On each side of a shelf-carrying robot, a front caster hangs from a steel rocker arm. The beam holds the caster out from the arm, toward the robot's middle.

- Arm: 19 mm plate on edge. Its top has a step, 20 mm high, ahead of which a level seat runs 41 mm forward. The beam will be welded there and should find its place without a fixture.
- Caster: top plate 104 mm across the robot by 72 mm along it, with four M10 threads at 84 x 48 mm. Its middle is 102 mm inboard of the arm's inner face and 85 mm ahead of the step. It hangs below the beam.
- Load: 3.7 kN upward at the caster, in a hard stop with a full shelf.
- Left and right sides are mirror images; 3,000 pieces a year in all.

A flat plate does this job: laser-cut S355, 15.9 mm thick, with four 11 mm holes for the caster's screws. Turned over, the right one becomes the left one.

A notch in the outline locates it. One edge lies along the arm's inner face for 30 mm, and the next butts against the step. The plate runs 8 mm past the arm's outer face, which leaves a ledge for a fillet weld on that side too.

Bending is greatest at the arm's inner face: 3.7 kN x 102 mm = 377 N m. There the plate is about 94 mm wide, so the stress is about 95 MPa, little more than a quarter of yield. That reserve is for the welds, which see this load at every stop. At the caster the beam measures 112 mm across the robot and covers the whole top plate.

The part in CadQuery (millimetres):

```python
"""Rocker beam. The right one; turned over, it is the left one. Its notch locates it on the arm for welding.

x and y run right and forward from the middle of the robot; z = 0 is the underside, which lies on the arm's seat.
"""

import cadquery as cq

FRONT_CASTER = (195, 400)
CASTER_HOLES = (84, 48)
BEAM_T = 15.88
ARM_X = 297
ARM_STEP = 315
ARM_NOSE = 356
CLEAR = {3: 3.4, 4: 4.5, 5: 5.5, 6: 6.6, 8: 9, 10: 11, 12: 12.5}


def rounded_plate(points, thickness):
    """A plate through corners (x, y, radius)."""
    plate = cq.Workplane("XY").polyline([p[:2] for p in points]).close().extrude(thickness)
    for x, y, radius in points:
        if radius:
            plate = plate.edges(cq.selectors.NearestToPointSelector((x, y, thickness / 2))).fillet(radius)
    return plate


(x, y), outer, root = FRONT_CASTER, ARM_X + 27, ARM_STEP - 30
beam = rounded_plate([
    (ARM_X, root, 0), (ARM_X, ARM_STEP, 0), (outer, ARM_STEP, 3), (outer, ARM_NOSE + 4, 10), (x + 56, y + 12, 20), (x + 56, y + 38, 12), (x - 56, y + 38, 12), (x - 56, y - 40, 20), (ARM_X - 27, root, 30),
], BEAM_T)
beam = (
    beam.faces(">Z").workplane(origin=(x, y, BEAM_T))
    .rarray(*CASTER_HOLES, 2, 2)
    .hole(CLEAR[10])
)

result = beam
```
